A sealed sail servo hangs in the boat by its upper shell, which also closes the gear train. Measure from the centre of the servo's base, z up, y lengthwise, in mm.
- Joint at z 27: outline 22.6x43.6, eight-sided spigot 19.1x40.1, 1 high, corners cut 4.8. Round the spigot a 1 mm O-ring, in a groove 1.25 wide and 0.75 deep in the part below, seals against this shell's flat rim. Four 2 mm screws on 18.4x39.4 reach z 33.3.
- Boat: cut-out 45x24, 5 mm grommet holes on 52.4x13.2, seat no higher than z 31.
- Bearing 13x3.5, y 10.3, from z 38.6: 325 N sideways. Its 6 mm shaft continues to a hub at z 45.3, with a 6x1.5 O-ring.
- 2 mm gear pins, y −1.2 and −11, end at z 40.8 and 41.7; their gears end at z 38.3 and 39.6. Widest gear: 18.6.
- A lug on the output (radius 5.9 to 8.1, 2 wide, z 35.2 to 37.7) must stop 90° either side of +y at 1.08 N m.
- Label: 15.4x10.2x0.2.
- Lifts off by hand. Salt spray. 20,000 yearly.

Lugs, bearing seat, stops and seal gland all belong in one shell, so I mould it in PBT with 30% glass. Side walls come to about 1.7 mm.

The bearing sits in a boss with a 1.5 mm wall. Its seat is 3.7 deep, which leaves 0.2 mm of end float. 325 N over 13 x 3.5 mm is only 7 MPa. Above it the O-ring lies in an 8.6 mm gland in the top of a cone: the 1.3 mm gap squeezes the 1.5 cord by 0.2.

Pin sockets are drawn at 2.02 mm, so that the cover slides off and leaves the pins behind. Two 3 mm ribs stop the lug. They overlap it by 2 mm in height and about 1.25 in radius, which gives roughly 60 MPa at stall.

The lugs are 4.2 mm thick with their undersides at z 27.6. Each has a stiffening rib on top and is cored from below. The screws cut their own threads in blind pilots and reach 6.3 mm into them.

CAD program (CadQuery, mm):

```python
"""Gear cover."""

import math
import cadquery as cq

CASE_W, CASE_L, CASE_H = 23, 44, 43
LOWER_SEAM, MAIN_SEAM, SEAM_BREAK = 3.5, 27, 0.2
CORNER_R, EDGE_R, CREASE_R = 1.5, 1, 0.25
WALL = 1.5
RIB = 1
DRAFT = 0.5
LEAD_IN = 0.3
INSIDE_R = 0.5
NOSE_Z, ROOF_Z, CREST_Y, CREST_R, HEEL, HEEL_R = 38.8, 42.3, 0.5, 25, 2.5, 2
PLATFORM, PLATFORM_R = 18.5, 0.6
PAD_Y, PAD_L, PAD_FRONT_SLOPE, PAD_SIDE_SLOPE, TONGUE_D = -9.3, 13.5, 23, 9, 3.8
LABEL_W = 15.4
LABEL_L = 10.2
LABEL_R = 0.5
RECESS_DEPTH = 0.3
RECESS_GAP = 0.15
CONE_D, CONE_TOP_D, CONE_H = 14, 11, 2
LUG_SPAN, LUG_W, LUG_TOP, LUG_T, LUG_R, LUG_ROOT_R = 57, 20.6, 31.8, 4.2, 0.6, 1
MOUNT_X, MOUNT_Y, MOUNT_D, MOUNT_SLOT = 13.2, 52.4, 5, 2.9  # takes the servo's rubber mounting grommets
LUG_RIB_W, LUG_RIB_BACK, LUG_RIB_LOW, LUG_RIB_HIGH, LUG_RIB_R, LUG_EDGE_R = 1.6, 0.7, 0.8, 2.1, 0.4, 0.15
LUG_POCKET_W, LUG_POCKET_L = 5, 3.6
SPIGOT_W = 19.1
SPIGOT_L = 40.1
SPIGOT_CUT = 4.8
SPIGOT_R = 1.5
SPIGOT_PLAY = 0.05
SCREW_X = 18.4
SCREW_Y = 39.4
PILOT_MOUTH = 1.8
PILOT_DEPTHS = 8, 10  # at the low and the tall end
# Module and teeth of each gear
PINION_2, WHEEL_3 = (0.4, 10), (0.4, 39)
PINION_3, OUTPUT_WHEEL = (0.5, 10), (0.5, 36)


def centres(pinion, wheel):
    module, teeth = pinion
    return module * (teeth + wheel[1]) / 2


OUTPUT_Y = 10.3
MIDDLE_Y = OUTPUT_Y - centres(PINION_3, OUTPUT_WHEEL)
OUTER_Y = MIDDLE_Y - centres(PINION_2, WHEEL_3)
DECK_TOP = 26
END_PLAY = 0.1
PIN_BOSS_D = 4.4
COVER_SOCKET = 2.02
MIDDLE_PIN_Z, MIDDLE_PIN_L, OUTER_PIN_L, PIN_ROOM = DECK_TOP - 1, 15.8, 11.8, 0.2
HOOD_TOP = 29.9
GEAR_1_Z = 27.2
PINION_1_L = 3.9
WHEEL_2_Z = 28.9
BELL_DEPTH = 3.9
GEAR_2_Z, PINION_2_L = WHEEL_2_Z + BELL_DEPTH, 6.8
GEAR_3_Z = GEAR_1_Z + PINION_1_L + END_PLAY
PINION_3_L = 7.1
BEARING_D = 13
BEARING_W = 3.5
BEARING_SEAT_D = 12.99
END_FLOAT = 0.2
OUTPUT_Z = 28.9
SHOULDER_H = 9.7
RING_RELIEF_D, RING_RELIEF_H = 10, 0.2
STOP_T = 2
STOP_RIB_T = 3
STOP_RIB_Z = 35.7
UPPER_BEARING_Z = OUTPUT_Z + SHOULDER_H
SHAFT_GLAND_D = 8.6
SHAFT_GLAND_H = 1.6
SHAFT_HOLE_D = 6.3
SHAFT_GLAND_Z = CASE_H + CONE_H - SHAFT_GLAND_H


def level(z, y=0):
    return cq.Workplane("XY", origin=(0, y, z))


def slope(angle):
    return math.tan(math.radians(angle))


def rounded(width, length, radius):
    """A rectangle with round corners."""
    return cq.Sketch().rect(width, length).vertices().fillet(radius).reset()


def side_prism(points, half_width):
    """A side view, given as (y, z) points, extruded to both sides of the middle."""
    return cq.Workplane("YZ", origin=(-half_width, 0, 0)).polyline(points).close().extrude(2 * half_width)


def crosswise(y, z):
    """Selects the edge across a side prism at that point."""
    return cq.selectors.NearestToPointSelector((0, y, z))


def rims(part, z, radius):
    """The round edges of that radius at that height."""
    return [e for e in part.edges("%CIRCLE").vals() if abs(e.radius() - radius) < 0.01 and abs(e.Center().z - z) < 0.01]


def case_outline(z):
    """The outside of the case at that height; it is widest at the lower seam."""
    inset = abs(z - LOWER_SEAM) * slope(DRAFT)
    return rounded(CASE_W - 2 * inset, CASE_L - 2 * inset, CORNER_R - inset)


def octagon(grown=0.0):
    """The spigot's outline, grown all round."""
    return (
        cq.Sketch()
        .rect(SPIGOT_W + 2 * grown, SPIGOT_L + 2 * grown)
        .vertices()
        .chamfer(SPIGOT_CUT + 2 * grown * slope(22.5) * math.sqrt(0.5))
        .reset()
        .vertices()
        .fillet(SPIGOT_R + grown)
        .reset()
    )


def roof_profile(under=0.0):
    """The gear cover from the side, or its ceiling that far under the roof."""
    end = CASE_L / 2
    crest, heel = (CREST_Y, ROOF_Z - under), (end - HEEL - under * slope(22.5), ROOF_Z - under)
    points = [(-end, 0), (end, 0), (end, heel[1] - (end - heel[0])), heel, crest, (-end, NOSE_Z - under)]
    return (
        side_prism(points, CASE_W)
        .edges(crosswise(*crest))
        .fillet(CREST_R - under)
        .edges(crosswise(*heel))
        .fillet(HEEL_R - under)
    )


def roof_rim(part):
    """The edges where the roof meets the upright walls."""
    roof = part.faces().filter(lambda f: f.normalAt().z > 0.5).edges().vals()
    walls = part.faces().filter(lambda f: abs(f.normalAt().z) < 0.5).edges().vals()
    return part.newObject([edge for edge in roof if any(edge.isSame(other) for other in walls)])


def lug_rib(root, wall, high):
    """The sloping rib between a lug's holes, blended into the lug on both sides."""
    knee, nose = (wall, LUG_TOP + LUG_RIB_HIGH), LUG_SPAN / 2 - LUG_RIB_BACK
    tip = (nose - CREASE_R, LUG_TOP + LUG_RIB_LOW)
    rib = (
        side_prism([(root, LUG_TOP), (nose, LUG_TOP), tip, knee, (wall, high), (root, high)], LUG_RIB_W)
        .edges(crosswise(*knee))
        .fillet(LUG_ROOT_R)
        .edges(crosswise(*tip))
        .fillet(CREASE_R)
    )
    for side in (-1, 1):
        rib = rib.cut(
            cq.Workplane("XZ", origin=(side * 1.5 * LUG_RIB_W, 0, LUG_TOP + LUG_T))
            .placeSketch(rounded(2 * LUG_RIB_W, 2 * LUG_T, LUG_RIB_R))
            .extrude(-LUG_SPAN)
        )
    return rib


def lug():
    """The mounting lug of the +y end, with its rib and two open holes."""
    root, wall, tip, under = CASE_L / 2 - WALL, CASE_L / 2 - LEAD_IN, LUG_SPAN / 2, LUG_TOP - LUG_T
    high = LUG_TOP + LUG_RIB_HIGH + LUG_ROOT_R
    side_view = side_prism(
        [(root, 0), (tip + 1, 0), (tip + 1, LUG_TOP), (wall, LUG_TOP), (wall, high), (root, high)], LUG_W
    )
    part = (
        level(under, (root + tip) / 2)
        .placeSketch(rounded(LUG_W, tip - root, LUG_R))
        .extrude(LUG_T + 2 * LUG_ROOT_R, taper=DRAFT)
        .intersect(side_view.edges(crosswise(wall, LUG_TOP)).fillet(LUG_ROOT_R))
    )
    part = part.edges(crosswise(tip, LUG_TOP)).fillet(LUG_EDGE_R)
    widening = 2 * LUG_T * slope(DRAFT)
    top, foot = MOUNT_SLOT / 2, MOUNT_SLOT / 2 - widening
    for x in (-MOUNT_X / 2, MOUNT_X / 2):
        part = part.cut(
            cq.Solid.makeCone(MOUNT_D / 2, MOUNT_D / 2 + widening, 2 * LUG_T, cq.Vector(x, MOUNT_Y / 2, under))
        )
        part = part.cut(
            cq.Workplane("XZ", origin=(x, tip, under))
            .polyline([(-foot, 0), (foot, 0), (top, 2 * LUG_T), (-top, 2 * LUG_T)])
            .close()
            .extrude(MOUNT_D / 2)
        )
    part = part.union(lug_rib(root, wall, high))
    return part.cut(  # cored from below
        level(under, tip - WALL - LUG_POCKET_L / 2)
        .placeSketch(rounded(LUG_POCKET_W, LUG_POCKET_L, LUG_R))
        .extrude(LUG_T - WALL, taper=2)
    )


def label_pad(inset=0.0):
    """The level pad that stands out of the sloping roof, or the room inside it."""
    top, foot = CASE_H - inset - RECESS_DEPTH * bool(inset), NOSE_Z - inset
    front, side = (top - foot) * slope(PAD_FRONT_SLOPE), (top - foot) * slope(PAD_SIDE_SLOPE)
    width, length = PLATFORM - 2 * inset, PAD_L - 2 * inset
    return (
        level(foot, PAD_Y + (side - front) / 2)
        .placeSketch(
            rounded(width + 2 * side, length + front + side, PLATFORM_R + side),
            rounded(width, length, PLATFORM_R).moved(cq.Location(cq.Vector(0, (front - side) / 2, top - foot))),
        )
        .loft(ruled=True)
        .faces(">Z")
        .edges()
        .fillet(CREASE_R)
    )


def gear_room():
    room = (
        level(MAIN_SEAM)
        .placeSketch(octagon(SPIGOT_PLAY))
        .extrude(CASE_H - MAIN_SEAM, taper=DRAFT)
        .intersect(roof_profile(WALL))
    )
    return roof_rim(room).fillet(INSIDE_R).union(label_pad(WALL))


pins = [
    (MIDDLE_Y, GEAR_3_Z + PINION_3_L + END_PLAY, MIDDLE_PIN_Z + MIDDLE_PIN_L),
    (OUTER_Y, GEAR_2_Z + PINION_2_L + END_PLAY, HOOD_TOP + OUTER_PIN_L),
]
cover = (
    level(MAIN_SEAM)
    .placeSketch(case_outline(MAIN_SEAM))
    .extrude(CASE_H - MAIN_SEAM, taper=DRAFT)
    .intersect(roof_profile())
)
cover = roof_rim(cover).fillet(EDGE_R)
cover = cover.faces("<Z").edges().chamfer(SEAM_BREAK)

# Square platform and cone round the output
platform = (
    level(ROOF_Z - EDGE_R, OUTPUT_Y)
    .placeSketch(rounded(PLATFORM, PLATFORM, PLATFORM_R))
    .extrude(CASE_H - ROOF_Z + EDGE_R, taper=1)
    .faces(">Z")
    .edges()
    .fillet(CREASE_R)
)
cover = cover.union(platform)
cover = cover.union(cq.Solid.makeCone(CONE_D / 2, CONE_TOP_D / 2, CONE_H, cq.Vector(0, OUTPUT_Y, CASE_H)))

# Label pad, with the tongue over the middle pin
cover = cover.union(label_pad())
cover = cover.union(
    level(CASE_H, MIDDLE_Y - TONGUE_D / 4).slot2D(TONGUE_D / 2 + TONGUE_D, TONGUE_D, 90).extrude(-WALL)
)
cover = cover.cut(
    level(CASE_H, PAD_Y)
    .placeSketch(rounded(LABEL_W + 2 * RECESS_GAP, LABEL_L + 2 * RECESS_GAP, LABEL_R))
    .extrude(-RECESS_DEPTH)
)
end_lug = lug()
cover = cover.union(end_lug).union(end_lug.rotate((0, 0, 0), (0, 0, 1), 180))
cover = cover.cut(gear_room())

# Bearing boss, pin bosses and the two stop ribs
cover = cover.union(
    level(UPPER_BEARING_Z, OUTPUT_Y).circle(BEARING_D / 2 + WALL).extrude(ROOF_Z - RIB - UPPER_BEARING_Z)
)
for y, gear_top, _ in pins:
    cover = cover.union(level(gear_top, y).circle(PIN_BOSS_D / 2).extrude(ROOF_Z - RIB / 2 - gear_top))
inner, outer = BEARING_D / 2 + LEAD_IN, SPIGOT_W / 2 + RIB / 2
cover = cover.union(
    cq.Workplane("YX", origin=(0, OUTPUT_Y - (STOP_T + STOP_RIB_T) / 2, ROOF_Z - RIB))
    .pushPoints([(0, side * (inner + outer) / 2) for side in (-1, 1)])
    .rect(STOP_RIB_T, outer - inner)
    .extrude(ROOF_Z - RIB - STOP_RIB_Z, taper=DRAFT)
)

# Bearing seat, seal gland, pin sockets and screw pilots
for diameter, depth in (
    (BEARING_SEAT_D, BEARING_W + END_FLOAT),
    (RING_RELIEF_D, BEARING_W + END_FLOAT + RING_RELIEF_H),
    (SHAFT_HOLE_D, SHAFT_GLAND_Z - UPPER_BEARING_Z),
):
    cover = cover.cut(level(UPPER_BEARING_Z, OUTPUT_Y).circle(diameter / 2).extrude(depth))
cover = cover.cut(level(SHAFT_GLAND_Z, OUTPUT_Y).circle(SHAFT_GLAND_D / 2).extrude(SHAFT_GLAND_H))
for y, gear_top, pin_top in pins:
    cover = cover.cut(level(gear_top, y).circle(COVER_SOCKET / 2).extrude(pin_top + PIN_ROOM - gear_top))
    cover = cover.newObject(rims(cover, gear_top, COVER_SOCKET / 2)).chamfer(LEAD_IN)
for end, depth in zip((-1, 1), PILOT_DEPTHS):
    for side in (-1, 1):
        mouth = cq.Vector(side * SCREW_X / 2, end * SCREW_Y / 2, MAIN_SEAM)
        cover = cover.cut(cq.Solid.makeCone(PILOT_MOUTH / 2, PILOT_MOUTH / 2 - depth * slope(DRAFT), depth, mouth))
cover = cover.newObject(
    rims(cover, UPPER_BEARING_Z, BEARING_SEAT_D / 2) + rims(cover, MAIN_SEAM, PILOT_MOUTH / 2)
).chamfer(LEAD_IN)
cover = cover.newObject(rims(cover, CASE_H + CONE_H, SHAFT_GLAND_D / 2)).chamfer(SEAM_BREAK)

result = cover
```
